- Protects the encoder on the back of a servo motor and carries its connector. Datum: the motor's flat rear face and axis.
- On that face: a centring ring, 85.8 mm outside, 79 mm inside, 4 mm high; four M4 threads on a 106 mm circle at 45°; a 2 mm gasket to be squeezed to 1.5 mm.
- Encoder: 66 mm in diameter. Its plug and leads reach 36.5 mm from the face. Close to the face, up to 7 mm from it, the two screwed ends of its holding spring reach 40 mm from the axis, one to each side.
- Connector: points up, 20 mm behind the face. Flange 38.1 mm square, four M3 at 29.4 mm, body 28.6 mm across and 8 mm deep behind the flange, on its own 2 mm gasket.
- To one side, another connector's base starts 47.5 mm from the axis. Screw heads at 45° start at 60.5 mm.
- Room to the rear: 60 mm. IP65, coolant mist. 12,000 a year.

A closed shell with a box on its side is a die casting in A380, with 2.8 mm walls.

The drum is 92 mm across: its inside is to slip over the centring ring, and its outside clears the neighbouring base by 1.5 mm. A cast diameter of this size varies by some 0.2 mm either way. With 3 mm walls the inside would have only 0.1 mm of play on the ring, and some covers would not go on. With 2.8 mm it is 86.4 mm at the rim, and even the smallest casting keeps over 0.2 mm of play. It narrows to a cone at the back. The whole is 43.5 mm long, which leaves a few millimetres behind the leads. Four ears, 8 mm thick, end at 58.5 mm radius, short of the screw heads.

The box is 42 mm wide for the 38.1 mm flange. Its top, 56.5 mm above the axis, is milled flat and about 5 mm thick for the M3 threads. A lip round the hole, 1.5 mm high, is the metal stop for the connector's gasket.

The rim needs a stop too. Four inner ribs end 2.5 mm above it and land on the 4 mm ring, which leaves 1.5 mm for the gasket. The ears themselves lie on rubber, so their screws are tightened only lightly.

The model, in FreeCAD:

```python
"""Encoder cover.

The origin lies on the axis, in the plane of the rim, 1.5 mm behind the motor's rear face; z points to the rear and y up.
"""

import FreeCAD as App
import Part
from FreeCAD import Vector
import math

STOCK = 0.5
DRAFT, CORE_DRAFT = 1.5, 2
CLEAR = {3: 3.4, 4: 4.5, 5: 5.5, 6: 6.6, 8: 9}
GASKET_GAP = 1.5
STOP_W, GASKET_PLAY = 1.2, 0.3                  # a metal stop inside each gasket takes the screws' force
FLANGE_T = 18
FRAME_L = 119
REAR_X = FLANGE_T + FRAME_L
REAR_PAD = 11
PILOT_H = 4
PAD_X = REAR_X + REAR_PAD
ENCODER_PLUG = dict(flange=38.1, holes=29.4, hole=3.2, t=3, d=31.75, high=18.4, rear=28.6, deep=8, pin=1.6, rings=((0, 1, 0), (4.6, 5, 0), (9.2, 11, 0)))
ENCODER_X = 168
LENGTH = 193
COVER_X = PAD_X + GASKET_GAP
COVER_L = LENGTH - COVER_X
COVER_D, COVER_WALL, COVER_DRUM_L, COVER_END_D = 92, 2.8, 26.5, 54      # 86.4 inside at the rim, so that every casting goes over the 85.8 ring
COVER_BOSS_W, COVER_BOSS_L, COVER_TOP, COVER_TOP_WALL = 42, 39.5, 56.5, 5
COVER_PCD, COVER_EAR_D, COVER_EAR_T = 106, 11, 8
COVER_RIB_W, COVER_RIB_R, COVER_RIB_ANGLE = 6, 40.6, 25

Y_AXIS, Z_AXIS = Vector(0, 1, 0), Vector(0, 0, 1)


def polar(radius, angle):
    return radius * math.cos(math.radians(angle)), radius * math.sin(math.radians(angle))


def circle_of(diameter, count, first=0):
    return [polar(diameter / 2, first + k * 360 / count) for k in range(count)]


def square_of(spacing):
    return [(sx * spacing / 2, sy * spacing / 2) for sx, sy in ((1, 1), (-1, 1), (-1, -1), (1, -1))]


def rounded_wire(points, radii):
    """Closed wire through the corners, each with its radius; 0 leaves a corner sharp."""
    edges, ends = [], []
    for k, (corner, radius) in enumerate(zip(points, radii)):
        if not radius:
            ends.append((corner, corner))
            continue
        back = (points[k - 1] - corner).normalize()
        ahead = (points[(k + 1) % len(points)] - corner).normalize()
        half = back.getAngle(ahead) / 2
        start = corner + back * (radius / math.tan(half))
        end = corner + ahead * (radius / math.tan(half))
        middle = corner + (back + ahead).normalize() * (radius / math.sin(half) - radius)
        ends.append((start, end))
        edges.append((k, Part.Arc(start, middle, end).toShape()))
    arcs = dict(edges)
    outline = []
    for k in range(len(points)):
        if k in arcs:
            outline.append(arcs[k])
        outline.append(Part.LineSegment(ends[k][1], ends[(k + 1) % len(points)][0]).toShape())
    return Part.Wire(outline)


def slope(height, angle=DRAFT):
    return height * math.tan(math.radians(angle))


def rounded_rectangle(width, low, high, radius, z):
    """Wire centred in x, from low to high in y."""
    x = width / 2
    corners = [Vector(x, low, z), Vector(x, high, z), Vector(-x, high, z), Vector(-x, low, z)]
    return rounded_wire(corners, [radius] * 4)


def drafted_block(width, low, high, radius, height, angle=DRAFT):
    """Block with rounded corners that narrows upwards by the draft angle."""
    d = slope(height, angle)
    return Part.makeLoft([
        rounded_rectangle(width, low, high, radius, 0),
        rounded_rectangle(width - 2 * d, low + d, high - d, radius - d, height),
    ], True, True)


def slot(start, end, radius, z):
    """Wire of a slot along x, with its end centres at start and end."""
    a, b = Vector(start, -radius, z), Vector(end, -radius, z)
    c, d = Vector(end, radius, z), Vector(start, radius, z)
    return Part.Wire([
        Part.LineSegment(a, b).toShape(),
        Part.Arc(b, Vector(end + radius, 0, z), c).toShape(),
        Part.LineSegment(c, d).toShape(),
        Part.Arc(d, Vector(start - radius, 0, z), a).toShape(),
    ])


COVER_SCREWS = circle_of(COVER_PCD, 4, 45)


def mouth_of(plug):
    return plug["rear"] / 2 + GASKET_PLAY


def cover_ears():
    r = COVER_EAR_D / 2
    end = COVER_PCD / 2
    ear = Part.makeLoft([
        slot(end - 8, end, r, 0),
        slot(end - 8, end, r - slope(COVER_EAR_T, CORE_DRAFT), COVER_EAR_T),
    ], True, True)
    return [ear.rotated(Vector(), Z_AXIS, 45 + k * 90) for k in range(4)]


COVER_FACE = Vector(0, COVER_TOP, ENCODER_X - COVER_X)      # centre of the receptacle's seat
COVER_HOLE = 2 * mouth_of(ENCODER_PLUG)


def cover_body(inset, top):
    """A drum with a conical back, and the boss for the receptacle."""
    r = COVER_D / 2 - inset
    profile = rounded_wire([
        Vector(0, 0, 0),
        Vector(r, 0, 0),
        Vector(r - slope(COVER_DRUM_L), 0, COVER_DRUM_L - inset / 2),
        Vector(COVER_END_D / 2 - inset / 3, 0, COVER_L - inset),
        Vector(0, 0, COVER_L - inset),
    ], [0, 0, 6 - inset, 6 - inset, 0])
    drum = Part.Face(profile).revolve(Vector(), Z_AXIS, 360)
    boss = drafted_block(COVER_BOSS_W - 2 * inset, 0, top, 2 if inset else 2.5, COVER_BOSS_L - inset)
    return drum.fuse(boss).removeSplitter()


COVER_ROOM_TOP = COVER_TOP - COVER_TOP_WALL + 0.5
COVER_CAST_TOP = COVER_TOP + GASKET_GAP + STOCK + slope(COVER_BOSS_L)


def cover_casting():
    part = cover_body(0, COVER_CAST_TOP).multiFuse(cover_ears())
    part = part.cut(cover_body(COVER_WALL, COVER_ROOM_TOP))
    # a rib near each ear comes down on the motor's centring ring
    w = COVER_RIB_W / 2
    rib = drafted_block(COVER_RIB_W, -w, w, 1, COVER_L, -DRAFT)
    rib.translate(Vector(COVER_RIB_R + w, 0, PILOT_H - GASKET_GAP))
    limit = cover_body(COVER_WALL / 2, COVER_ROOM_TOP)
    ribs = []
    for side in (1, -1):
        for turn in (0, 180):
            ribs.append(rib.rotated(Vector(), Z_AXIS, side * COVER_RIB_ANGLE + turn).common(limit))
    return part.multiFuse(ribs).removeSplitter()


part = cover_casting()
part = part.cut(Part.makeBox(COVER_D, 10, COVER_L + 2, Vector(-COVER_D / 2, COVER_TOP, -1)))

# the lip round the receptacle's hole on which its flange is screwed down
part = part.fuse(Part.makeCylinder(COVER_HOLE / 2 + STOP_W, GASKET_GAP, COVER_FACE, Y_AXIS))

depth = COVER_TOP_WALL + 2
bottom = COVER_FACE - Y_AXIS * depth
holes = [Part.makeCylinder(COVER_HOLE / 2, depth + GASKET_GAP + 1, bottom, Y_AXIS)]
for x, z in square_of(ENCODER_PLUG["holes"]):
    holes.append(Part.makeCylinder(3 / 2, depth + 1, bottom + Vector(x, 0, z), Y_AXIS))
for x, y in COVER_SCREWS:
    holes.append(Part.makeCylinder(CLEAR[4] / 2, COVER_EAR_T + 2, Vector(x, y, -1), Z_AXIS))
part = part.cut(holes)

result = part.removeSplitter()
Part.show(result)
```
